Holds a small gearmotor whose rubber wheel pulls pipes into a robot's gripper.

Datum: the outer face of the gripper's side plate, at the height of its two 5.2 rivet holes. The holes are 20 mm apart in a level line. The plate is 6.35 mm thick and ends 11 mm above them.

- Motor axis: parallel to the plate, level, 29.65 mm out and 59 mm up.
- Motor face: square to the plate, 15 mm ahead of the nearer hole. The motor, 40 mm across and 62 mm long, lies on the holes' side of that face.
- Motor fixing: 16 mm pilot, two M4 threads 14 mm above and below the axis.
- Wheel: 101.6 mm, its middle 20.7 mm ahead of the motor face. Torque 2 N m, 7 N m at peak, felt as a vertical force where the rim meets the pipe, 12 mm inside the plate's outer face. The pipe squeezes the rim in by 9 mm there, and so pushes the wheel straight out from the plate.
- One piece a year.

Two flat faces at a right angle are what extruded angle already has. I saw 92 mm from 50.8 × 50.8 × 3.2 mm angle in 6061-T6, drill it and anodise it. No bending or welding is needed.

One leg lies on the plate, from 9 mm below the rivets upward. The other carries the motor and ends 4 mm above it. That leg reaches 50.8 mm out, 1 mm past the motor's side. The motor clears the first leg by 6 mm and sits well above the rivet heads.

The squeezed rim meets the pipe 41.8 mm from the motor's axis, so at peak the rim force is 7 N m / 0.0418 m = 167 N. It acts 45.7 mm ahead of the rivets' middle, a moment of 7.6 N m. Over 20 mm that loads the worse rivet with 380 + 84 = 464 N in shear, which a 4.8 mm aluminium rivet carries.

The pull on the rivets is worse. With a friction of about 1 for rubber, the wheel draws with 167 N only if the pipe pushes it outward about as hard. That push tips the bracket about its lower edge, 9 mm below the rivets: 167 N × 68 mm = 11.4 N m. The rim force adds 167 N × 12 mm = 2.0 N m. Over 9 mm, these 13.4 N m pull on the rivets with 1490 N, and the front one may take most of it. A 4.8 mm aluminium blind rivet breaks at some 1700 N, which leaves too little for shocks. M5 × 20 screws with lock nuts must take the rivets' place, in the same holes, with their heads on the pipe's side.

The pilot hole is 16.2 mm, so the pilot and not the screws centres the motor.

The model, in CadQuery:

```python
"""Side bracket. x = 0 lies on the plate, y = 0 is the front of the leg that carries the motor, and z = 0 is 37 mm above the rivet holes.

The constants give places in the robot's own axes, where the plate's outer face is at x = 66.35 and the rivet holes are at z = 541.
"""

import cadquery as cq


def pair(distance):
    return -distance, distance


def grid(us, vs):
    return [(u, v) for u in us for v in vs]


WIDE = 50.8
PLATE = 6.35
HOLE = 5.2
HOLE_M4 = 4.5
ANGLE_T = 3.2
MINI_PILOT = 16
MINI_BOLTS = 28
HEAD_X = 60
HEAD_RIVETS = grid((-247, -227), [541])
SIDE_WHEEL = (96, 600)
SIDE_MOTOR_Y = -262
SIDE_BRACKET_Z = (532, 624)


def angle(leg, length, first=(), second=()):
    """Angle along z with its heel on the axis. first: (x, z, d) of holes in the leg along x; second: (y, z, d) in the leg along y."""
    part = (
        cq.Workplane("XY")
        .polyline([(0, 0), (leg, 0), (leg, ANGLE_T), (ANGLE_T, ANGLE_T), (ANGLE_T, leg), (0, leg)])
        .close()
        .extrude(length / 2, both=True)
    )
    for plane, holes in (("XZ", first), ("YZ", second)):
        for u, z, d in holes:
            part = part.cut(cq.Workplane(plane).moveTo(u, z).circle(d / 2).extrude(1.5 * ANGLE_T, both=True))
    return part


middle, heel = sum(SIDE_BRACKET_Z) / 2, SIDE_MOTOR_Y - ANGLE_T
x, z = SIDE_WHEEL[0] - HEAD_X - PLATE, SIDE_WHEEL[1] - middle
first = [(x, z, MINI_PILOT + 0.2)] + [(x, z + d, HOLE_M4) for d in pair(MINI_BOLTS / 2)]

result = angle(WIDE, SIDE_BRACKET_Z[1] - SIDE_BRACKET_Z[0], first, [(y - heel, h - middle, HOLE) for y, h in HEAD_RIVETS])
```
